Needed: the nozzle round a small flooded thruster, which also holds the motor and bolts the thruster to the vehicle. 300 a year. Datum: inlet plane on the axis, depths toward the outlet.

- Propeller: 76 mm diameter, centred 22 mm deep. It must come out through the outlet with the nozzle in place.
- Motor base: four arms at 45°, 135°, 225° and 315°. Each ends in a shoe 7 mm wide, from 35 to 43.5 mm radius and 2 to 10 mm deep, with a 2.9 mm tapping screw driven in radially at 6 mm depth.
- Mounting: a flat plate 51 mm from the axis. Four M3 screws come through it on a 19 mm square centred 22 mm deep.
- Some units stand in a round well of 102 mm diameter, open toward the plate.
- Thrust 32 N either way, in fresh and sea water.

Three hundred a year of one curved shape pay for a small mould. Polycarbonate is tough enough for knocks and stiff enough to keep the propeller's tip gap.

The bore narrows from 39.3 to 39 mm radius, which leaves 1 to 1.3 mm at the blade tips and lets the core draw out through the inlet. The inlet is a bell mouth with a round lip. The nozzle is 44 mm long and 47 mm in outer radius, 4 mm clear of the well. The heads of the radial screws stand 2.4 mm out of the lugs, which leaves 1.6 mm there. The outlet widens again and carries nothing across it, so the propeller can be withdrawn.

The wall is about 4 mm and thins toward the outlet. The mounting is therefore four bosses joined by crossed 2.4 mm ribs rather than a solid pad, which would sink. One slide forms them, with 1° of draft. M3 inserts go into the bosses.

Lugs behind the lip hold drafted pockets for the shoes, with 0.15 mm of play a side. The radial screw holes are drilled afterwards. The gate is cut flush on a small flat on the lip, opposite the mounting.

CAD program (CadQuery, mm):

```python
"""Duct."""

import math
import cadquery as cq

CLEARANCE = {2: 2.4, 3: 3.4, 4: 4.5, 5: 5.5, 6: 6.6}  # ISO 273, medium
SIDE_X = 159
WELL_X = 108
DUCT_R, THROAT_R, DUCT_L, DUCT_WALL, BELL_R, DUCT_TAIL = 47, 39, 44, 4, 20, (40, 42.5)
DRAFT, SEAT_DRAFT = 1, 0.6
GATE_W, GATE_H, GATE_R = 3, 2, DUCT_R + 0.3  # a flat on the lip, opposite the mounting pad, on which the gate is cut off flush
PAD_X, PAD_PITCH, PAD_BOSS_D, PAD_RIB, PAD_INSERT_D, PAD_INSERT_L = SIDE_X - WELL_X, 19, 8, 2.4, 4, 5
THROAT_Z = -40
ARM_ANGLES = (45, 135, 225, 315)
SHOE_R = (35, 43.5)
SHOE_W = 7
SHOE_Z = (-10, -2)
SHOE_PLAY = 0.15
LUG_W, LUG_L = 11, 10  # behind each shoe


def at_arms(piece):
    """Copies of a piece drawn at +x, one at each arm."""
    return piece.newObject([piece.rotate((0, 0, 0), (0, 0, 1), a).val() for a in ARM_ANGLES])


def pad_plane(x):
    return cq.Workplane("YZ", origin=(x, 0, -DUCT_L / 2))


def half_section(outline):
    """The (r, z) outline of a round piece; a point (r, z, radius) is reached by an arc, which turns left if radius is negative."""
    section = cq.Workplane("XZ").moveTo(*outline[0][:2])
    for point in outline[1:]:
        section = section.radiusArc(point[:2], point[2]) if len(point) == 3 else section.lineTo(*point)
    return section.close()


def nozzle_outline():
    """The wall is 4 thick at the inlet and thins to 2.5 at the outlet; the bore narrows to the throat, the inlet is a bell mouth with a round lip."""
    lip, neck = DUCT_WALL / 2, THROAT_R + 0.3
    flare = math.acos((neck + BELL_R - DUCT_R + lip) / (BELL_R - lip))
    neck_z = -lip - (BELL_R - lip) * math.sin(flare)
    inner, outer = ((neck + BELL_R - r * math.cos(flare), neck_z + r * math.sin(flare)) for r in (BELL_R, BELL_R - DUCT_WALL))
    return [(DUCT_TAIL[0], -DUCT_L), (THROAT_R, THROAT_Z), (neck, neck_z), (*inner, BELL_R), (DUCT_R, -lip, lip), (*outer, lip),
            (neck + DUCT_WALL, neck_z, DUCT_WALL - BELL_R), (DUCT_TAIL[1], -DUCT_L)]


def duct_moulding():
    """Nozzle and mounting pad in one moulding; z = 0 is the inlet's lip, depths run toward -z, and the mounting plate lies at +x. The outlet is open, so that the propeller comes out through it."""
    pad_h = PAD_X - THROAT_R - 1
    duct = half_section(nozzle_outline()).revolve(360, (0, 0, 0), (0, 1, 0))

    lug_t = DUCT_R - SHOE_R[1] + 1
    lug = (
        cq.Workplane("XY", origin=(DUCT_R - lug_t / 2, 0, -DUCT_WALL / 2))
        .rect(lug_t, LUG_W)
        .extrude(-LUG_L, taper=SEAT_DRAFT)
    )
    duct = duct.union(at_arms(lug))

    bosses = (
        pad_plane(PAD_X - pad_h)
        .rarray(PAD_PITCH, PAD_PITCH, 2, 2)
        .circle(PAD_BOSS_D / 2 + pad_h * math.tan(math.radians(DRAFT)))
        .extrude(pad_h, taper=DRAFT)
    )
    duct = duct.union(bosses)
    for angle in ARM_ANGLES[:2]:
        rib = (
            pad_plane(PAD_X - pad_h)
            .transformed(rotate=(0, 0, angle))
            .rect(PAD_PITCH * 2**0.5, PAD_RIB)
            .extrude(pad_h, taper=DRAFT)
        )
        duct = duct.union(rib)
    inserts = (
        pad_plane(PAD_X)
        .rarray(PAD_PITCH, PAD_PITCH, 2, 2)
        .circle(PAD_INSERT_D / 2)
        .extrude(-(PAD_INSERT_L + 4))
    )
    duct = duct.cut(inserts)

    # pockets for the motor base's shoes
    pocket_l, pocket_w, pocket_h = SHOE_R[1] - SHOE_R[0], SHOE_W + 2 * SHOE_PLAY, 1 - SHOE_Z[0]
    spread = 2 * pocket_h * math.tan(math.radians(SEAT_DRAFT))
    pocket = (
        cq.Workplane("XY", origin=(SHOE_R[1] + SHOE_PLAY - pocket_l / 2, 0, SHOE_Z[0]))
        .rect(pocket_l, pocket_w)
        .workplane(offset=pocket_h)
        .rect(pocket_l + spread, pocket_w + spread)
        .loft()
    )
    duct = duct.cut(at_arms(pocket))

    gate = cq.Workplane("XY", origin=(-GATE_R + DUCT_WALL / 4, 0, -DUCT_WALL / 2)).box(DUCT_WALL / 2, GATE_W, GATE_H)
    return duct.union(gate)


arm_screw = (
    cq.Workplane("YZ", origin=(DUCT_R, 0, sum(SHOE_Z) / 2))
    .circle(CLEARANCE[3] / 2)
    .extrude(-(DUCT_WALL + 1))
)

result = duct_moulding().cut(at_arms(arm_screw))
```
